Two equal pieces, end to end on one axle, form the core of a pool cleaner's brush. Datum for each piece: the machine's centre plane, measured outward along the axle.

- Brush sleeve: one sleeve over both pieces, 58 mm bore, 176 mm long, six keyways for keys up to 3.2 mm wide and 2.5 mm high.
- Axle: 8 mm, with a 3 x 14 mm cross pin at 93.5 mm that drives the piece. It is a slotted spring pin, 3.3 to 3.5 mm across as sold, and is driven in after the axle has gone through both pieces.
- Inner end: centred on a disc with a 52.8 mm spigot, 5.5 mm long, whose collar ends at 1 mm.
- Frame wall: at 98 mm.
- Torque: 0.15 N m for each piece in use, 1.5 N m if the brush jams.
- Speed 46 rpm, under water; it must fill and drain by itself.
- 100,000 a year.

Each piece is a deep cup with its open end at the centre disc, so that a single core forms the inside. Polypropylene is enough for the load and does not take up water.

The cup is 87 mm long with a 2.5 mm wall. It starts at 58 mm across and narrows by 0.6 degrees a side, so that it comes off the core and the sleeve slides on easily. Six keys run its whole length and taper with it.

The end wall carries a hub with a 16 mm long, 8.15 mm bore. A slot 3.8 mm wide, open at the hub's end and on both sides, lets the cross pin be driven through hub and axle. It tapers to 3.74 mm at the pin, which is up to 3.5 mm across until the axle's hole closes it. A slot 3.3 mm wide would taper to 3.24 mm there, 0.26 mm too narrow for the widest pin. Once closed, the pin has up to 0.7 mm of play in the slot, which is taken up as the brush starts. With a jammed brush each pin end presses with 1,500 / 11 = 136 N. The pin is round and the slot's side flat, so it bears on a narrow strip about 3 mm long. Polypropylene yields at about 30 MPa, so the pin sinks in until the strip is at most 136 / (3 x 30) = 1.5 mm wide, which makes a dent 0.2 mm deep. That adds a little play, but the hub still drives.

Six ribs tie hub to wall. Six 7 mm holes in the end wall let air out and water through.

The model, in CadQuery:

```python
"""Brush roller. Half of the core that the brush sleeve is keyed on; z = 0 is its open inner end, 1.2 mm (ROLLER_GAP) outward of the machine's centre plane."""

from math import cos, radians, sin, tan
import cadquery as cq

DRAFT = 0.6
LEAD_IN = 0.5
BORE_LAND = 4
SHAFT_D = 8
PIN_D = 3
PIN_SLOT = 3.8                              # at the hub's end; the spring pin passes as sold, up to 3.5 across
ROLLER_R, ROLLER_LENGTH, ROLLER_WALL, ROLLER_PIN_X, ROLLER_HUB, ROLLER_GAP = 29, 87, 2.5, 93.5, 8, 1.2


def polar(centre, radius, angle):
    return centre[0] + radius * cos(radians(angle)), centre[1] + radius * sin(radians(angle))


SLOPE = tan(radians(DRAFT))


def peg(at, way, d, length):
    """A boss or a cored hole that narrows along its way."""
    return cq.Solid.makeCone(d / 2, d / 2 - length * SLOPE, length, cq.Vector(*at), cq.Vector(*way))


def facing_down(z):
    """A workplane at height z that looks along -z."""
    return cq.Workplane(cq.Plane(origin=(0, 0, z), xDir=(1, 0, 0), normal=(0, 0, -1)))


def shaft_hole(d, start, end, land=BORE_LAND):
    """A moulded bore along z: a land in the middle, where the core pins meet, and draft toward both ends."""
    middle, waist = (start + end) / 2, d / 2
    mouth = waist + ((end - start - land) / 2 - LEAD_IN) * SLOPE
    return (
        cq.Workplane("XZ")
        .polyline([(0, start), (mouth + LEAD_IN, start), (mouth, start + LEAD_IN), (waist, middle - land / 2), (waist, middle + land / 2), (mouth, end - LEAD_IN), (mouth + LEAD_IN, end), (0, end)])
        .close()
        .revolve(360, (0, 0, 0), (0, 1, 0))
    )


end, up, down = ROLLER_LENGTH, (0, 0, 1), (0, 0, -1)
hub = end + ROLLER_HUB

keys = cq.Workplane("XY").polarArray(ROLLER_R - 0.5, 30, 360, 6).rect(6, 3.2).extrude(end, taper=DRAFT)
spokes = facing_down(end - 1).polarArray((ROLLER_R + 3) / 2, 30, 360, 6).rect(ROLLER_R - 7, 1.4).extrude(6, taper=DRAFT)
pin_slot = facing_down(hub).rect(18, PIN_SLOT).extrude(hub + ROLLER_GAP - ROLLER_PIN_X + PIN_D / 2 + 0.5, taper=DRAFT)

roller = (
    cq.Workplane(obj=peg((0, 0, 0), up, 2 * ROLLER_R, end))
    .union(keys)
    .cut(peg((0, 0, 0), up, 2 * (ROLLER_R - ROLLER_WALL), end - ROLLER_WALL))
    .union(peg((0, 0, end), up, 15, ROLLER_HUB))
    .union(peg((0, 0, end), down, 13.4, ROLLER_HUB))
    .union(spokes)
    .cut(shaft_hole(SHAFT_D + 0.15, end - ROLLER_HUB, hub))
    .cut(pin_slot)
)

# air and water leave through the end wall
for a in range(0, 360, 60):
    roller = roller.cut(peg((*polar((0, 0), ROLLER_R - 8, a), end), down, 7, ROLLER_WALL))

result = roller
```
